- Closes the rear of a robot joint's motor, and carries the shaft's rear bearing, a brake and an encoder plate. z = 0 is the drive's seat; the rear is -z.
- Motor housing: 99 mm outside, 85 mm bore, ends at z = -40.5, four M3 on a 92 mm circle from 18°.
- Bearing: 40 × 52 × 7 mm, z = -46 to -39. It must hold the shaft against 270 N both ways.
- Windings end at z = -38, with 65 mm free inside them; the rotor ends at z = -34.5.
- Brake: 76 mm across, on a face at z = -48.5, three M3 on a 68 mm circle from 60°, 3.2 N m.
- Encoder plate: same face, 78.4 mm bore, four M3 on an 84 mm circle from 57°. It must run true to the shaft.
- The motor's leads come out at 90°.
- 2,000 needed yearly.

The rotor gap depends on the bearing running true to the housing, the encoders on the rear collar running true to the bearing. So spigot, bearing seat and circlip groove are turned in one chucking, from 6061-T6. The part is then turned round onto an expanding mandrel in the bearing seat, and the collar is turned true to it.

The bearing's outer ring is bonded into a 52.03 mm seat. A 2.5 mm lip holds it from behind and a circlip in a 53.5 mm groove from the front, so the bearing stays in place even if the bond lets go. Until then the bond takes the forward push, since the circlip has 0.05 mm of play in its groove: 270 / (π × 52 × 7) = 0.24 MPa. The groove needs metal beyond it, which puts it in a 59 mm boss that reaches forward inside the windings, 3 mm clear of them. The 1 mm land in front of the groove sees at most 270 / (π × 53.5 × 1) = 1.6 MPa.

On the rear face stands a collar, 2 mm high and 1.1 mm thick. It centres the brake inside and the encoder plate outside. A notch 12 mm wide through the rim lets the motor's leads out.

The model, in CadQuery:

```python
"""Large end shield."""

import cadquery as cq

LEAD_IN = 0.5
PLAY = 0.03
EDGE_BREAK = 0.3
CIRCLIP_PLAY = 0.05
CIRCLIP_LAND = 1
SPIGOT = 1.5
CUP_M = 3
CUP_COLLAR = (1.2, 2)
CUP_START = 57
SHIELD_START = 18
BRAKE_START = 60
NOTCH_W = 12

rear_bearing = (40, 52, 7)
circlip_t = 1.5
groove_d = 53.5
stator_d, stack, coil_h = 85, 26, 5.5
shield_d, shield_pcd = 99, 92
brake_d, brake_pcd = 76, 68
board_pcd, board_m = 84, 3
clearance = 3.4

# z is 0 at the drive's seat in the link and rises toward the output
housing_end = -stack - 2 * coil_h - 2 - SPIGOT
shield_z = housing_end + SPIGOT
bearing_z = shield_z - rear_bearing[2]
shield_end = bearing_z - 2.5
groove_w = circlip_t + CIRCLIP_PLAY
shield_top = shield_z + groove_w + CIRCLIP_LAND
cup_bore = brake_d + 2 * CUP_COLLAR[0]

# Its collar centres the brake inside and the encoder plate outside; its boss carries the bearing's circlip.
d = rear_bearing[1]
seat, boss, spigot = (d + PLAY) / 2, d / 2 + 3.5, stator_d / 2
outer, inner, collar = (cup_bore - PLAY) / 2, brake_d / 2 + 0.05, shield_end - CUP_COLLAR[1]
end_shield_profile = [
    (d / 2 - 1, shield_end),
    (d / 2 - 1, bearing_z),
    (seat, bearing_z),
    (seat, shield_z),
    (groove_d / 2, shield_z),
    (groove_d / 2, shield_z + groove_w),
    (seat, shield_z + groove_w),
    (seat, shield_top - EDGE_BREAK),
    (seat + EDGE_BREAK, shield_top),
    (boss - EDGE_BREAK, shield_top),
    (boss, shield_top - EDGE_BREAK),
    (boss, shield_z),
    (spigot - 0.3, shield_z),
    (spigot, shield_z - 0.3),
    (spigot, housing_end),
    (shield_d / 2, housing_end),
    (shield_d / 2, shield_end + LEAD_IN),
    (shield_d / 2 - LEAD_IN, shield_end),
    (outer, shield_end),
    (outer, collar + EDGE_BREAK),
    (outer - EDGE_BREAK, collar),
    (inner + EDGE_BREAK, collar),
    (inner, collar + EDGE_BREAK),
    (inner, shield_end),
]

# The inner end of the way for the motor's leads.
notch_y = (stator_d - 2) / 2

shield = (
    cq.Workplane("XZ")
    .polyline(end_shield_profile)
    .close()
    .revolve(360, (0, 0, 0), (0, 1, 0))
    .copyWorkplane(cq.Workplane("XY", origin=(0, 0, shield_z)))
    .polarArray(shield_pcd / 2, SHIELD_START, 360, 4)
    .hole(clearance)
    .polarArray(brake_pcd / 2, BRAKE_START, 360, 3)
    .hole(board_m)
    .polarArray(board_pcd / 2, CUP_START, 360, 4)
    .hole(CUP_M)
)

# A round-ended notch out through the rim.
notch = (
    cq.Workplane("XY", origin=(0, 0, collar - 1))
    .center(0, notch_y * 1.5)
    .slot2D(notch_y + NOTCH_W, NOTCH_W, 90)
    .extrude(shield_top - collar + 2)
)

result = shield.cut(notch)
```
